Design the needle for a walking-foot lockstitch machine, 5,000,000 a year: it pierces cloth and leather, carries thread up to 0.33 mm thick through from the front, and offers a loop to a hook behind it. Measured down from the flat stop in the needle bar, a plain 2.02 mm bore with a side screw grips the top 13 mm (finished shank 1.98 to 2.00 mm), the top of the eye lies at 38.9 mm, the hook's tip crosses 1.2 to 1.5 mm above that and 0.35 mm behind the axis, and nothing may reach below 44.9 mm. The blade is metric size Nm 125, 1.25 mm, and works through a 2 mm feed-dog hole; it runs dry at 3,000 stitches a minute under 30 N along its axis and 3 N sideways at the eye, across the line to the hook, without buckling or staying bent.

Buckling sets the blade. Kept at 1.25 mm up to the shoulder and grooved, it would fail near 37 N with its tip free, so it tapers up to 1.5 mm and holds about 55 N.

A front groove, 0.5 mm wide and 0.46 mm deep at its shallowest along the level floor, shelters the sliding strand. The back has no long groove, so the work grips that strand and a loop swells there. A scarf with its floor 0.3 mm behind the axis gives the hook 0.05 mm of clearance.

The eye is 0.55 mm wide, so the thread fills 60% of it, and its edges are rounded to R0.12 against fraying. The 19 degree point ends 44.4 mm below the stop.

I use 100Cr6 wire, hardened to 60 HRC and chromium plated for dry running. Grinding brings the blade to size while the wire is soft and still solid. Groove, scarf and eye are cut next, with the thin blade lying in a fitted cradle, and their edges are polished round. Cut first, the lips would lose their R0.08 to a wheel that takes 0.25 to 0.375 mm off each side, and the grooved blade would bend under it. The shank is ground after hardening.

The part in CadQuery (millimetres):

```python
"""Needle. The tip is the origin and the butt, which meets the needle bar's stop, is at Z = LENGTH.

The long groove faces -Y and the scarf, on the hook's side, +Y. Names that end in _Z are heights above the tip.
"""

from math import radians, sin, tan
import cadquery as cq

LENGTH = 44.4
SHANK_D = 2.0  # system DPx17, +0/-0.02 as plated: slides into the needle bar, whose screw clamps it
BUTT_TO_EYE = 38.9  # system DPx17: the butt meets the stop in the needle bar
SHANK_L = 13.3
BUTT_D, BUTT_L, BUTT_R = 0.7, 0.6, 0.3
SHOULDER_L, SHOULDER_R = 3.0, 10.0
ROOT_D = 1.5
BLADE_D = 1.25  # size Nm 125
TAPER_END_Z, WAIST_Z = 11.5, 6.5
SWELL_D, SWELL_R = 1.35, 5.0
POINT_ANGLE, POINT_R, TIP_R = 19, 15.0, 0.08
EYE_W, EYE_L, EYE_EDGE_R = 0.55, 1.45, 0.12
LIP_R = 0.08  # all round the long groove, the eye's mouths and the scarf
BLEND_R = 0.1  # where a mouth meets the long groove or the scarf
GROOVE_W, GROOVE_RUNOUT_R = 0.5, 12.5
GROOVE_LOW_Z, GROOVE_HIGH_Z = 7.2, 26.2  # its floor is level between these, and runs out just under the shank
GROOVE_FLOOR, GROOVE_CORNER_R = 0.05, 0.1  # floor in front of the axis
SCARF_FLOOR = 0.3  # behind the axis
SCARF_LOW_Z, SCARF_HIGH_Z = 6.2, 10.0  # level from 1 above the eye, where the hook's tip passes
SCARF_LOW_ANGLE, SCARF_HIGH_ANGLE, SCARF_R = 30, 15, 1.0
MOUTH_W, MOUTH_CORNER_R = 0.8, 0.39
MOUTH_HIGH_Z, MOUTH_LOW_Z, MOUTH_RIM = 7.9, 2.7, 0.75  # its floor begins and ends in the air, so far from the axis
FLARE_Z, FLARE_R = 5.95, 1.0
BEAD_FLOOR, BEAD_Z, BEAD_R = 0.15, 5.58, 0.2  # the thread rides on this bead at the top of the eye
THROAT_FLOOR, THROAT_LOW_Z, THROAT_R = -0.05, 4.17, 0.42  # past the axis, so that the two mouths meet
THROAT_ANGLE = 45
POINT_GROOVE_FLOOR, POINT_GROOVE_Z, POINT_GROOVE_R = 0.24, 3.45, 0.5
SHANK_Z = LENGTH - SHANK_L
ROOT_Z = SHANK_Z - SHOULDER_L
EYE_TOP_Z = LENGTH - BUTT_TO_EYE
EYE_Z = EYE_TOP_Z - EYE_L / 2
HALF_POINT = radians(POINT_ANGLE / 2)
APEX_Z = TIP_R - TIP_R / sin(HALF_POINT)
POINT_Z = APEX_Z + SWELL_D / 2 / tan(HALF_POINT)
FRONT, BACK = cq.Plane((0, 0, 0), (0, -1, 0), (-1, 0, 0)), cq.Plane.named("YZ")


def rounded(sketch, corners):
    """The sketch with its corners rounded, each given as (point, radius)."""
    for point, radius in corners:
        corner = cq.selectors.NearestToPointSelector(point)
        sketch = sketch.reset().faces().vertices(corner).fillet(radius)
    return sketch.reset()


def outline():
    """Half section of the round body, as (radius, height): point, swell, blade, shoulder, shank and butt."""
    section = (
        cq.Sketch()
        .arc((0, TIP_R), TIP_R, -90, 90 - POINT_ANGLE / 2)
        .segment((SWELL_D / 2, POINT_Z))
        .segment((SWELL_D / 2, EYE_TOP_Z))
        .segment((BLADE_D / 2, WAIST_Z))
        .segment((BLADE_D / 2, TAPER_END_Z))
        .segment((ROOT_D / 2, ROOT_Z))
        .segment((SHANK_D / 2, SHANK_Z))
        .segment((SHANK_D / 2, LENGTH - BUTT_L))
        .segment((BUTT_D / 2, LENGTH))
        .segment((0, LENGTH))
        .close()
        .assemble()
    )
    return rounded(section, [
        ((SWELL_D / 2, POINT_Z), POINT_R),
        ((SWELL_D / 2, EYE_TOP_Z), SWELL_R),
        ((BLADE_D / 2, WAIST_Z), SWELL_R),
        ((ROOT_D / 2, ROOT_Z), SHOULDER_R),
        ((SHANK_D / 2, LENGTH - BUTT_L), BUTT_R),
        ((BUTT_D / 2, LENGTH), BUTT_R),
    ])


def scarf_line():
    """The scarf's upper ramp, level floor and lower ramp, as (distance from the axis, height), and its radii."""
    rise = SHANK_D / 2 - SCARF_FLOOR
    points = [(SHANK_D / 2, SCARF_HIGH_Z + rise / tan(radians(SCARF_HIGH_ANGLE))),
              (SCARF_FLOOR, SCARF_HIGH_Z), (SCARF_FLOOR, SCARF_LOW_Z),
              (SHANK_D / 2, SCARF_LOW_Z - rise / tan(radians(SCARF_LOW_ANGLE)))]
    return points, [SCARF_R, SCARF_R]


def mouth_line():
    """A mouth's floor, likewise: in along the flare, over the bead, through the eye and out by the point groove."""
    slope = tan(radians(THROAT_ANGLE))
    points = [(MOUTH_RIM, MOUTH_HIGH_Z), (BEAD_FLOOR, FLARE_Z), (BEAD_FLOOR, BEAD_Z),
              (THROAT_FLOOR, BEAD_Z - (BEAD_FLOOR - THROAT_FLOOR) / slope), (THROAT_FLOOR, THROAT_LOW_Z),
              (POINT_GROOVE_FLOOR, THROAT_LOW_Z - (POINT_GROOVE_FLOOR - THROAT_FLOOR) / slope),
              (POINT_GROOVE_FLOOR, POINT_GROOVE_Z), (MOUTH_RIM, MOUTH_LOW_Z)]
    return points, [FLARE_R, BEAD_R, THROAT_R, THROAT_R, POINT_GROOVE_R, POINT_GROOVE_R]


def recess(side, line, width):
    """The room above a floor line, at the front or the back."""
    floor, radii = line
    profile = cq.Sketch().polygon([*floor, (SHANK_D, floor[-1][1]), (SHANK_D, floor[0][1]), floor[0]])
    profile = rounded(profile, zip(floor[1:-1], radii))
    return cq.Workplane(side).workplane(offset=-width / 2).placeSketch(profile).extrude(width)


def mouth(side):
    """A mouth of the eye, with its floor's corners rounded."""
    return (
        recess(side, mouth_line(), MOUTH_W)
        .faces("|X")
        .edges()
        .filter(lambda e: abs(e.Center().y) < MOUTH_RIM)
        .fillet(MOUTH_CORNER_R)
    )


def new_edges(body, *parts):
    """The edges of a body along which its parts meet, which are edges of none of them."""
    old = cq.Compound.makeCompound([e for part in parts for e in part.edges().vals()])
    return body.edges().filter(
        lambda e: cq.Vertex.makeVertex(*e.positionAt(0.5).toTuple()).distance(old) > 1e-4
    )


scarf = recess(BACK, scarf_line(), SHANK_D)
front_mouth, back_mouth = mouth(FRONT), mouth(BACK)

# The long groove shelters the thread; its floor rises to the bead and blends into the front mouth.
groove = (
    cq.Workplane(FRONT)
    .workplane(offset=-GROOVE_W / 2)
    .center(GROOVE_FLOOR + GROOVE_RUNOUT_R, (GROOVE_LOW_Z + GROOVE_HIGH_Z) / 2)
    .slot2D(GROOVE_HIGH_Z - GROOVE_LOW_Z + 2 * GROOVE_RUNOUT_R, 2 * GROOVE_RUNOUT_R, 90)
    .extrude(GROOVE_W)
    .faces("|X")
    .edges()
    .fillet(GROOVE_CORNER_R)
)
front = new_edges(groove.union(front_mouth), groove, front_mouth).fillet(BLEND_R)

# The scarf lets the hook's tip pass into the thread's loop; the back mouth is the short groove
back = new_edges(scarf.union(back_mouth), scarf, back_mouth).fillet(BLEND_R)

needle = cq.Workplane("XZ").placeSketch(outline()).revolve(360, (0, 0, 0), (0, 1, 0))

eye_slot = (
    cq.Workplane("XZ", origin=(0, SHANK_D / 2, EYE_Z))
    .slot2D(EYE_L, EYE_W, 90)
    .extrude(SHANK_D)
)
needle = needle.cut(eye_slot)

# Lips and eye are rounded, so that they fray neither the thread nor the work.
for room in (front, back):
    edges = new_edges(needle.cut(room), needle, room)
    eye = edges.filter(lambda e: abs(e.positionAt(0.5).y) <= BEAD_FLOOR).vals()
    needle = edges.filter(lambda e: abs(e.positionAt(0.5).y) > BEAD_FLOOR).fillet(LIP_R)
    needle = needle.newObject(eye).fillet(EYE_EDGE_R)

result = needle
```
